- What it does: soften the ring light of a code camera, so that a glossy label above it shows no glare spots.
- Datum: the camera's optical axis, at the front of the ring light.
- Ring light: 24 mm inside and 42 mm outside diameter, with a flat front.
- The lens barrel is 15 mm across and reaches 3 mm beyond the datum. Its view must stay free.
- The camera stands in a round hood with a 92 mm bore.
- Two M3 socket screws, at (−30, −15) and (30, 15) mm, hold the camera. A 2.5 mm hexagon key must reach them with the part in place.
- No load but its own weight and driving shocks.
- Dust falls from above and is wiped off; 400 a year.

The part only has to scatter light, so it is a flat disc of opal acrylic, 2 mm thick. A laser cuts the outline and all holes in one pass and leaves smooth edges. There is nothing here that a mould would improve.

The disc is 90.4 mm across, 0.8 mm clear of the hood all round. It covers the space beside the camera too, so dust stays on a face that can be wiped.

A 16 mm hole passes the lens barrel with 0.5 mm of play. The barrel's front stands 1 mm above the disc, so the disc's edge can't enter the view.

The disc is bonded to the flat front of the ring light, which holds so light a part without screws. Two 4 mm holes let the key through, so the camera and its disc come out together.

The model, in CadQuery:

```python
"""Diffuser."""

import cadquery as cq

HOOD_BORE = 92
DIFFUSER_T = 2
READER_HOLES = (30, 15)


def corners(w, h, about=(0, 0)):
    return [(about[0] + i * w / 2, about[1] + j * h / 2) for i in (-1, 1) for j in (-1, 1)]


READER_FIXING = corners(2 * READER_HOLES[0], 2 * READER_HOLES[1])
READER_SCREWS = READER_FIXING[::3]  # two screws, on one diagonal of the four holes


def make_diffuser():
    """Bonded to the ring light of the camera (the reader), and changed with it."""
    return (
        cq.Workplane("XY")
        .circle(HOOD_BORE / 2 - 0.8)
        .circle(8)
        .pushPoints(READER_SCREWS)  # a key reaches the reader's screws
        .circle(2)
        .extrude(DIFFUSER_T)
    )


result = make_diffuser()
```
